- Needed: a cover for the open top of a mains power supply's steel case, 20,000 a year.
- Datum: middle plane x, front face y, case underside z, in mm.
- The case is 119.2 wide, 260 long and 41.2 high. Its side walls end at z 40.2, which leaves a slit under the cover.
- M3 threads end flush in the case's top at x ±50.7, y 6 and 254.
- M3 threads also sit in the case's sides at y 45 and 215, z 13. Screws from an outer bracket enter them.
- The bracket's inner faces are 122 apart, and the supply slides into it lengthwise.
- Nothing may stand above z 44.
- Indoors, 0 to 40 °C. The cover is part of the earthed enclosure.

The cover has to close the slit along the case's sides and still slide into a bracket with only 1.4 mm beside the case. A channel of 1 mm sheet does both: it is 121.6 mm wide outside, with 0.2 mm of play to the case and to the bracket.

The skirts reach down to z 5, past the side threads at z 13. The bracket's screws therefore pass through 3.4 mm holes in the skirt and clamp it. With a shorter skirt they would pull the bracket across an empty 1.4 mm gap.

Four countersinks, 4.8 mm at the rim, take small M3 heads flush on top, and the top face lies at z 42.2. DC01 steel with zinc plating conducts to the earthed case. The part has two long bends and plain holes, which suits a progressive die at this volume.

The part in CadQuery (millimetres):

```python
"""Lid."""

import cadquery as cq

T, R = 1, 0.5                                   # thickness, inner bend radius
FIT = 0.2
LENGTH = 260
CSK_D = 4.8
M3_CLEAR = 3.4
CASE_W = 119.2
CASE_H = 41.2
LID_W, SKIRT_Z = CASE_W + 2 * (T + FIT), 5
LID_SCREWS = [(x, y) for x in (-50.7, 50.7) for y in (6, LENGTH - 6)]
SIDE_SCREW_YS, SIDE_SCREW_Z = (45, 215), 13


def block(width, top, radius):
    """A full-length block from the skirt's edge up to top, with its long top edges rounded."""
    return (
        cq.Workplane("XY", origin=(0, LENGTH / 2, SKIRT_Z))
        .box(width, LENGTH, top - SKIRT_Z, centered=(True, True, False))
        .edges("|Y and >Z")
        .fillet(radius)
    )


lid = block(LID_W, CASE_H + T, R + T).cut(block(LID_W - 2 * T, CASE_H, R))

lid = (
    lid.copyWorkplane(cq.Workplane("XY", origin=(0, 0, CASE_H + T)))
    .pushPoints(LID_SCREWS)
    .cskHole(M3_CLEAR, CSK_D, 90, depth=T)
)

side_screws = (
    cq.Workplane("YZ")
    .pushPoints([(y, SIDE_SCREW_Z) for y in SIDE_SCREW_YS])
    .circle(M3_CLEAR / 2)
    .extrude(LID_W, both=True)
)

result = lid.cut(side_screws)
```
